- Frame for the gears and rack of a hand-driven piston pump.
- Datum: the rack's upright axis, at the wheel shaft's height.
- Wheel shaft: level, 17 mm in front. Two bushes, 8 mm across and 3 mm long behind their flanges, whose flanges seat 23 mm left and 13 mm right.
- Gear axle: 4 mm, parallel, 8.77 mm in front and 15.84 mm up, held at both ends.
- Rack: 7.94 mm round, 45 mm stroke. An M6 ball plunger, 14 mm long, presses it forward from behind with 12 N, level with the axle.
- Glass cylinder: 23 mm across, comes up to -21.5. It mustn't be touched.
- Fixing: four 2.9 mm screws from behind into 6 mm bosses, 20.5 mm left and right, 35 mm up and down, faces 8 mm in front.
- A circuit board's back is 25.8 mm in front. Five thin wires run from it to the back, starting 20 mm right and 11 mm up.
- Load: 50 N along the rack.
- Indoors, 4 to 50 °C; 3,000 a year.

Gear mesh depends on where shaft, axle and rack lie to each other, so one piece holds all three. Acetal is stiff and slides well on a steel rack. It is injection moulded; both cheeks are then drilled and reamed in one jig, so that the holes line up.

A plate 2.5 mm thick, 53 x 80 mm, carries two cheeks about 3 mm thick. They end 1.8 mm behind the board. Four cups at the corners take the screws and fit over the bosses.

The rack runs in an 8.24 mm guide, 0.15 mm clear all round. Above it a half-open cradle backs the rack. At 50 N the teeth push it away with 50 x tan 20° = 18 N, more than the plunger's 12 N; the cradle then catches it after 0.15 mm.

Below, the guide opens into a 26 mm bell, 1.5 mm clear of the glass. The plunger's boss reaches 16 mm behind the rack's axis, for about 12 mm of thread.

CAD program (CadQuery, mm):

```python
"""Gear carrier."""

from math import radians, sqrt, tan
import cadquery as cq

DRAFT = 0.8
CYLINDER_D = 23
RACK_D = 7.94
RACK_FLAT = 0.8
POD_Y = -17
CUP_FLOOR_T = 2.5
CARRIER_SCREWS, CARRIER_JOINT = [(x, z) for x in (-20.5, 20.5) for z in (-35, 35)], -8
MODULE = 0.7
DRIVE_TEETH = 17
GEAR_TEETH = 34
PINION_TEETH = 18
AXLE_D = 4
CHEEK_LEFT = -23
CHEEK_RIGHT = 13
CHEEK_T = 3
PLATE_FRONT = 4.5
PLATE_BACK = 7
BUSH_D = 8
BELL_LOW = -30
GUIDE_TOP = -8
BELL_R, GUIDE_R = CYLINDER_D / 2 + 1.5, RACK_D / 2 + 0.15  # the bell stays clear of the glass
PLUNGER_M = 6
PLUNGER_BOSS = 16
PITCH_LINE = MODULE + RACK_FLAT - RACK_D / 2
PINION_Y = PITCH_LINE - MODULE * PINION_TEETH / 2
PINION_Z = sqrt((MODULE * (DRIVE_TEETH + GEAR_TEETH) / 2) ** 2 - (PINION_Y - POD_Y) ** 2)
CHEEK_HOLES = [(BUSH_D, POD_Y, 0), (AXLE_D - 0.03, PINION_Y, PINION_Z)]
BOARD_Y = -27.4
BOARD_T = 1.6


def rod(d, start, end, draft=0.0):
    """A round post or bore from start to end, which widens by the draft."""
    start = cq.Vector(*start)
    way = cq.Vector(*end) - start
    if draft:
        return cq.Solid.makeCone(d / 2, d / 2 + way.Length * tan(radians(draft)), way.Length, start, way)
    return cq.Solid.makeCylinder(d / 2, way.Length, start, way)


def across(y):
    """The workplane at y, seen from the front."""
    return cq.Workplane("XZ", origin=(0, y, 0))


def turned(*points):
    """A solid of revolution about Z through (r, z)."""
    return cq.Workplane("XZ").polyline(points).close().revolve(360, (0, 0, 0), (0, 1, 0))


def screw_cup(x, z, joint, back):
    """A hollow post from the back that a screw clamps on a boss of the front shell, and its bore."""
    return rod(9, (x, joint - 1, z), (x, back, z), 0.6), [
        rod(6.2, (x, joint + CUP_FLOOR_T, z), (x, back + 2, z), 0.6),
        rod(3.2, (x, joint, z), (x, back, z)),
        rod(6.3, (x, joint - 1, z), (x, joint, z)),
    ]


mouth, guide = BELL_R, GUIDE_R
bell = [(mouth + 2.4, BELL_LOW), (mouth + 2.4, BELL_LOW + 11), (guide + 2.4, BELL_LOW + 15), (guide + 2.4, GUIDE_TOP - 0.3)]

plate_t = PLATE_BACK - PLATE_FRONT
carrier = across(PLATE_BACK).rect(53, 80).extrude(plate_t).edges("|Y").fillet(5)
window = (
    across(PLATE_BACK)
    .center(CHEEK_RIGHT + CHEEK_T + 10.5, 3)
    .rect(20, 46)
    .extrude(plate_t)
    .edges("|Y")
    .fillet(3)
)
carrier = carrier.cut(window)  # the wires pass here
carrier = carrier.cut(across(PLATE_BACK).center(0, BELL_LOW - 10).rect(2 * mouth + 4.8, 20).extrude(plate_t))

cheeks = (
    across(PLATE_FRONT)
    .pushPoints([(CHEEK_LEFT - CHEEK_T / 2, 7), (CHEEK_RIGHT + CHEEK_T / 2, 7)])
    .rect(CHEEK_T + 0.3, 33)
    .extrude(PLATE_FRONT - BOARD_Y - BOARD_T - 1.8, taper=0.52)
)
carrier = carrier.union(cheeks)

# cradle behind the rack
cradle = cq.Workplane(origin=(-4, 2, GUIDE_TOP - 1)).box(8, PLATE_FRONT - 2, 41 - GUIDE_TOP, centered=False)
carrier = carrier.union(cradle)

carrier = carrier.union(turned((0, BELL_LOW), *bell, (0, GUIDE_TOP)))
profile = cq.Wire.makePolygon(
    [cq.Vector(r, 0, z) for r, z in [*bell, (0, GUIDE_TOP), *[(-r, z) for r, z in bell[::-1]]]],
    close=True,
)
wide = profile.offset2D(PLATE_FRONT * tan(radians(DRAFT)), "intersection")[0].translate(cq.Vector(0, PLATE_FRONT, 0))
carrier = carrier.union(cq.Workplane(obj=cq.Solid.makeLoft([profile, wide], True)))

# over the cylinder's mouth
carrier = carrier.cut(
    turned(
        (0, BELL_LOW - 1),
        (mouth + 0.8, BELL_LOW - 1),
        (mouth + 0.8, BELL_LOW),
        (mouth + 0.1, BELL_LOW + 1),
        (mouth, BELL_LOW + 9.5),
        (guide, BELL_LOW + 13.5),
        (guide, 41),
        (0, 41),
    )
)

for x, z in CARRIER_SCREWS:
    post, bores = screw_cup(x, z, CARRIER_JOINT, PLATE_BACK)
    carrier = carrier.union(cq.Workplane(obj=post))
    for bore in bores:
        carrier = carrier.cut(cq.Workplane(obj=bore))

boss = rod(2 * PLUNGER_M - 1, (0, PLUNGER_BOSS, PINION_Z), (0, PLATE_BACK, PINION_Z), DRAFT)
carrier = carrier.union(cq.Workplane(obj=boss))
for d, y, z in CHEEK_HOLES:
    carrier = carrier.cut(cq.Workplane(obj=rod(d, (-30, y, z), (30, y, z))))
carrier = carrier.cut(cq.Workplane(obj=rod(PLUNGER_M, (0, 0, PINION_Z), (0, PLUNGER_BOSS, PINION_Z))))

result = carrier
```
